This piece holds one end of a folding ramp's pivot above the 3 mm steel floor of a cabinet. The same piece is used left and right.

- Pivot axis: 24 above the floor, level, and square to the face toward the ramp. That face stands 334.5 from the cabinet's middle.
- A friction lining, 28 across and centred on the axis, must lie fully on that face.
- The pivot is a shoulder screw with an M8 thread. Its shoulder seats on the same face, and its nut, 13 across flats and 9.2 high, goes on the far side with room for a spanner.
- Loads: up to 8 Nm of friction about the axis, and 200 N along the floor, fore and aft, when a cylinder is rolled up. The spring force on the lining closes within the screw.
- The cabinet's side wall is 114 away on the nut's side.
- 800 a year, for a dry room.

A plain angle does this: an upright leg for the pivot and a foot to weld to the floor. I cut it from 3 mm DC01, the same thickness as the floor, and bend it once.

The lining sets the leg's size. It reaches from 10 to 38 mm above the floor, so the leg is 40 high and 36 wide, and the lining stays clear of the bend's outer radius. The hole is 8.2 mm: it passes the M8 thread but gives the 10 mm shoulder a seat.

The foot is 30 mm long and points away from the ramp, which leaves the lining's side free. The nut sits above it with about 13 mm to spare.

The 200 N push at 24 mm height and the 8 Nm of friction add up to 12.8 Nm. Across the 36 mm leg that is only 20 MPa. The free corners are rounded to 5 mm. The angle is symmetrical, so it fits either side.

CAD program (build123d, mm):

```python
"""Ramp lug."""

from build123d import *

THICK = 3
RAMP_RISE = 24


def folded(t, *points):
    """Section of a folded sheet, which lies left of the line through the points. A third number is that corner's radius."""
    face = [Vector(*p[:2]) for p in points]
    left = [(b - a).normalized().rotate(Axis.Z, 90) for a, b in zip(face, face[1:])]
    back = [p + (a + b) * (t / (1 + a.dot(b))) for p, a, b in zip(face, left[:1] + left, left + left[-1:])]
    turns = [1 if a.cross(b).Z > 0 else -1 for a, b in zip(left, left[1:])]
    with BuildSketch() as section:
        Polygon(*face, *back[::-1], align=None)
        for point, turn, near, far in zip(points[1:], turns, face[1:], back[1:]):
            radius = point[2] if len(point) > 2 else 2 * t if turn > 0 else t
            fillet(section.vertices().sort_by_distance(near)[0], radius)
            fillet(section.vertices().sort_by_distance(far)[0], radius - turn * t)
    return section.sketch


def pierce(plane, d, points, reach=THICK):
    """Holes through the sheet that lies at the plane."""
    with BuildSketch(plane) as holes:
        with Locations(*points):
            Circle(d / 2)
    extrude(holes.sketch, reach, both=True, mode=Mode.SUBTRACT)


width = 36
high = RAMP_RISE + 16
out = 30
leg_d = 8.2
leg_holes = [(0, RAMP_RISE)]
foot_d = 0
foot_holes = ()

with BuildPart() as angle:
    extrude(Plane.YZ * folded(THICK, (0, high), (0, 0), (out, 0)), width / 2, both=True)
    fillet(angle.edges().filter_by(Axis.Y).group_by(Axis.Z)[-1] + angle.edges().filter_by(Axis.Z).group_by(Axis.Y)[-1], 5)
    pierce(Plane.XZ, leg_d, leg_holes)
    if foot_holes:
        pierce(Plane.XY, foot_d, foot_holes)

result = angle.part
```
